In a rack-lifting robot, each of four upright lift screws turns in a pair of angular-contact bearings, 25 x 52 x 15 each, which this part has to hold in a 15 mm steel plate. Taking the plate's top face as zero, the pair's lower face lies at −5, and the plate has a 62 H7 bore and four M6 threads on a 78 mm circle; a 32 mm spacer on the shaft passes below the bearings, a gear turns 7 mm under the plate, a sleeve comes down to 50 above zero, and the nearest washer stands 55 mm from the screw's axis. The screw pushes down with up to 8 kN in a stop with an off-centre load, and can pull up with 2.5 kN, at 100 rpm in grease. Yearly need: 1,200.

Everything is round about one axis, so I turn it from C45 tube and only drill the flange in a jig.

The big force points down. A shoulder with a 45 mm bore, 9 mm thick, carries the bearings and hands the load to a 10 mm flange on the plate's top face, so the screws don't see it. The spigot's wall takes 8 kN over 891 mm², or 9 MPa. It stops 1 mm inside the plate, clear of the gear.

Upward pull is smaller. A standard circlip in a 55 mm groove above the upper bearing takes it, with almost 5 mm of the barrel left above the groove, and four M6 screws share 2.5 kN.

The 92 mm flange leaves 3.7 mm outside the screw holes, and the 64 mm barrel clears the screw heads. The total height above the plate is 32.

CAD program (CadQuery, mm):

```python
"""Bearing housing."""

import cadquery as cq

CLEAR = {3: 3.4, 4: 4.5, 5: 5.5, 6: 6.6, 8: 9, 10: 11}  # ISO 273 medium
LEAD_IN = 0.5

LIFT_T = 15
BASE_Z = 150
BASE_TOP = BASE_Z + LIFT_T
SCREW_BEARING = (25, 52, 15)
CLIP_52 = (55, 2, 4.7, 6.7)
CLIP_PLAY = 0.15
HOUSING_SPIGOT, HOUSING_FLANGE, HOUSING_D, HOUSING_H, FLANGE_T = 62, 92, 64, 32, 10
HOUSING_HOLES = (78, 4)
BEARING_Z = BASE_TOP - 5
BEARING_TOP = BEARING_Z + 2 * SCREW_BEARING[2]
C = LEAD_IN
CLIP_Z = BEARING_TOP - BASE_TOP
SPIGOT_H = LIFT_T - 1
SEAT_Z = BEARING_Z - BASE_TOP


def cylinder(d, z0, z1):
    return cq.Workplane("XY", origin=(0, 0, z0)).circle(d / 2).extrude(z1 - z0)


flange = cylinder(HOUSING_FLANGE, 0, FLANGE_T).edges("%CIRCLE").chamfer(C)
spigot = cylinder(HOUSING_SPIGOT - 0.04, -SPIGOT_H, FLANGE_T / 2).faces("<Z").edges().chamfer(1)
barrel = cylinder(HOUSING_D, FLANGE_T / 2, HOUSING_H).faces(">Z").edges().chamfer(C)

part = (
    flange.union(spigot)
    .union(barrel)
    .cut(cylinder(45, -LIFT_T, HOUSING_H))
    .cut(cylinder(SCREW_BEARING[1], SEAT_Z, HOUSING_H + 1))
    .faces(">Z")
    .edges(cq.selectors.RadiusNthSelector(0))
    .chamfer(1)
)
part = part.cut(cylinder(CLIP_52[0], CLIP_Z, CLIP_Z + CLIP_52[1] + CLIP_PLAY))

result = (
    part.copyWorkplane(cq.Workplane("XY", origin=(0, 0, FLANGE_T)))
    .polarArray(HOUSING_HOLES[0] / 2, 0, 360, HOUSING_HOLES[1])
    .hole(CLEAR[6])
)
```
